- Job: the turning top of a drone's outer-rotor motor. It joins magnet ring, shaft and propeller.
- Datum: rotor axis; the propeller hub seats at z = 38 mm.
- Propeller hub: four M3 screws on a 24 mm square.
- Shaft: 12 mm, 0.03 mm oversize where it is held, from z = 32 to 38.
- Magnet ring: steel, 85 mm bore, 88 mm outside, top edge at z = 29.5; its magnets end at z = 24.
- Stay clear of the fixed coils (to radius 38.8, z = 27) and bearing carrier (to radius 27, z = 30.5).
- Up to 4,000 rpm, 6 N m and 133 N of thrust.
- The motor loses 170 W and needs air drawn through it.
- From -10 °C outdoors to over 100 °C when working.
- 1,200 a year.

Ring and shaft must run true to each other, so their two seats are turned in one chucking from 6061-T6.

The ring is shrunk on a spigot 5 mm long and 0.08 mm oversize. Aluminium shrinks more than steel in the cold: 85 mm x 11.6e-6 x 30 K takes away 0.03 mm at -10 °C and leaves 0.05 mm. Retaining compound adds to the grip. The spigot is unbroken, because air slots through it would weaken that grip.

The air leaves above it instead. Sixteen 10 mm pockets are milled from below at radius 35.5 mm, into a 3 mm groove round the rim. As the cap turns they throw air out and draw more up through the coils. Ribs of about 3.9 mm stay between them.

The underside is stepped: 1 mm clear of the coils and 1.5 mm of the carrier. The middle is 6 mm thick, for the shaft's press fit and the M3 threads.

The part in CadQuery (millimetres):

```python
"""Rotor cap. Chilled, it takes the warmed magnet ring up to its shoulder, with retaining compound. The two are then balanced by putty in the pockets."""

import cadquery as cq

MOTOR_R = 44
RING_TOP = 29.5
RING_BORE = 85
BELL_WEB, BELL_TOP, BELL_BEVEL, BELL_SKIRT, SKIRT_BORE = 32, 38, 4.5, 24.5, 82
BELL_FLANGE, BELL_RECESS = 28, 58       # the flange that carries the spigot, and the room for the carrier in it
RING_PRESS = 0.08                       # the ring is shrunk on a whole spigot, 5 long: 0.04 tight at -20 C, and 100 MPa in both at 110 C
VENTS, VENT_W, VENT_R, VENT_H = 16, 10, 35.5, 3     # fan pockets draw air in under the ring and up through the stator; it leaves by a groove under the bevel
VENT_TOP = BELL_TOP - BELL_BEVEL - 0.2
VENT_LOW = VENT_TOP - VENT_H
SHAFT_D = 12
HUB_SCREWS = [(x, y) for x in (12, -12) for y in (12, -12)]

spigot, skirt, recess, lead = (RING_BORE + RING_PRESS) / 2, SKIRT_BORE / 2, BELL_RECESS / 2, 0.4

cap = (
    cq.Workplane("XZ")
    .polyline([
        (SHAFT_D / 2, BELL_WEB), (recess, BELL_WEB), (recess, BELL_FLANGE), (skirt, BELL_FLANGE),
        (skirt, BELL_SKIRT), (spigot - lead, BELL_SKIRT), (spigot, BELL_SKIRT + lead),
        (spigot, RING_TOP), (MOTOR_R, RING_TOP), (MOTOR_R, VENT_LOW), (VENT_R, VENT_LOW),
        (VENT_R, VENT_TOP), (MOTOR_R, VENT_TOP), (MOTOR_R, BELL_TOP - BELL_BEVEL),
        (MOTOR_R - BELL_BEVEL, BELL_TOP), (SHAFT_D / 2 + lead, BELL_TOP), (SHAFT_D / 2, BELL_TOP - lead),
    ])
    .close()
    .revolve(360, (0, 0), (0, 1))
)

vents = (
    cq.Workplane("XY", origin=(0, 0, BELL_FLANGE))
    .polarArray(VENT_R, 0, 360, VENTS)
    .circle(VENT_W / 2)
    .extrude(VENT_TOP - BELL_FLANGE)
)
screws = (
    cq.Workplane("XY", origin=(0, 0, BELL_WEB))
    .pushPoints(HUB_SCREWS)
    .circle(3 / 2)
    .extrude(BELL_TOP - BELL_WEB)
)

result = cap.cut(vents).cut(screws)
```
